Five roller chains meet at a robot's elbow, where students could reach in. A guard fixed to the upper arm must cover them where the forearm's shell does not.

Datum: elbow axis and the arm's middle plane; 0° points away from the shoulder, positive upward.
- Supports: an 18 mm sleeve on the axis, free over ±8 mm, and an 18 mm bar 69 mm toward the shoulder, free over ±46.
- Wrist chains at ±11 and ±22, 7.9 wide, reach radius 27.3. The elbow chain at 33 on the left reaches 33.4 and runs back to the shoulder.
- The chains at ±22 go on into the forearm. As it folds they cross the guard from -90° to 58°, and its underside up to 66 mm toward the shoulder.
- The forearm's rims, 32 from the middle, sweep from -66° to 97°. Its cover's inner radius is 40. Its side plates swing past on both sides, 38.5 from the middle.
- No opening may pass a 12 mm finger.

Two a year.

The shape is a thin shell with curved slots and a web inside, which would need a costly mould. For two a year I print it in PA12 powder.

The inside radius of 34.4 mm clears the elbow chain by 1 mm. Round the nose the shell is thickened out to radius 39, so only 1 mm stays open to the forearm's cover. The straight part, which reaches 102 mm back, needs just 2 mm of wall.

The shell is 76 mm wide, which leaves 0.5 mm to the forearm's side plates on each side. Where the forearm's rims swing past, it narrows to 31.3 mm on each side, 0.7 mm inside them. Two slots of 9.6 mm let the forearm's chains through with 0.85 mm on each side and still stop the 12 mm finger.

A 2 mm web in the middle plane sits on the sleeve, and a tube of 91 mm slides over the bar. Both holes are 18.6 mm, so the hood goes on from the side and cannot turn.

The model, in CadQuery:

```python
"""Elbow hood. Runs round all chains at the elbow; the forearm's two pass in slots. It sits on the sleeve on the elbow axis and on the bar.
The origin lies on the shoulder axis, 254 from the elbow axis: x runs toward the elbow, y upward and z to the left, looking from the elbow to the shoulder."""

import math

import cadquery as cq

UPPER_L = 254
OUTER_ROW = 22
GUARD_WALL, GUARD_SLOT, GUARD_HALF = 2, 9.6, 45.6
ELBOW_HOOD_R, ELBOW_HOOD_BACK, ELBOW_HOOD_HALF = (34.4, 39), 152, (31.3, 38)
ELBOW_HOOD_OPEN, ELBOW_HOOD_SLOT = (-66, 97), (58, 188)  # the forearm's rims swing between these angles, its chains from this angle to this x
UPPER_SPACER_X = 185
SPACER_R = 9


def arc_wall(r0, r1, z0, z1, start, end):
    """Part of a ring, between two angles."""
    return (
        cq.Workplane("XZ")
        .polyline([(r0, z0), (r1, z0), (r1, z1), (r0, z1)])
        .close()
        .revolve(end - start, (0, 0, 0), (0, 1, 0))
        .rotate((0, 0, 0), (0, 0, 1), start)
    )


(inside, outside), (narrow, wide), elbow = ELBOW_HOOD_R, ELBOW_HOOD_HALF, (UPPER_L, 0, 0)


def plan(r, nose_r):
    nose_x = UPPER_L - math.sqrt(nose_r**2 - r**2)  # where the straight sides meet the nose
    return (
        cq.Workplane("XY")
        .moveTo(ELBOW_HOOD_BACK, -r)
        .lineTo(nose_x, -r)
        .threePointArc((UPPER_L + nose_r, 0), (nose_x, r))
        .lineTo(ELBOW_HOOD_BACK, r)
        .close()
    )


shell, room = plan(inside + GUARD_WALL, outside), plan(inside, inside)
hood = shell.extrude(wide, both=True).cut(room.extrude(wide, both=True))
for s in (-1, 1):
    hood = hood.cut(arc_wall(inside - 1, outside + 1, s * narrow, s * (wide + 1), *ELBOW_HOOD_OPEN).translate(elbow))
    hood = hood.cut(
        arc_wall(inside - 1, outside + 1, s * OUTER_ROW - GUARD_SLOT / 2, s * OUTER_ROW + GUARD_SLOT / 2, -90, ELBOW_HOOD_SLOT[0]).translate(elbow)
    )
    hood = hood.cut(
        cq.Workplane("XY")
        .box(UPPER_L - ELBOW_HOOD_SLOT[1], outside + 1, GUARD_SLOT, centered=(False, False, True))
        .translate((ELBOW_HOOD_SLOT[1], -(outside + 1), s * OUTER_ROW))
    )
hood = hood.union(plan(inside + GUARD_WALL, outside).extrude(GUARD_WALL / 2, both=True))
hood = hood.union(
    cq.Workplane("XY").center(UPPER_SPACER_X, 0).circle(SPACER_R + 0.3 + GUARD_WALL).extrude(GUARD_HALF, both=True)
)
hood = hood.cut(
    cq.Workplane("XY")
    .pushPoints([(UPPER_SPACER_X, 0), (UPPER_L, 0)])
    .circle(SPACER_R + 0.3)
    .extrude(GUARD_HALF + 1, both=True)
)

result = hood
```
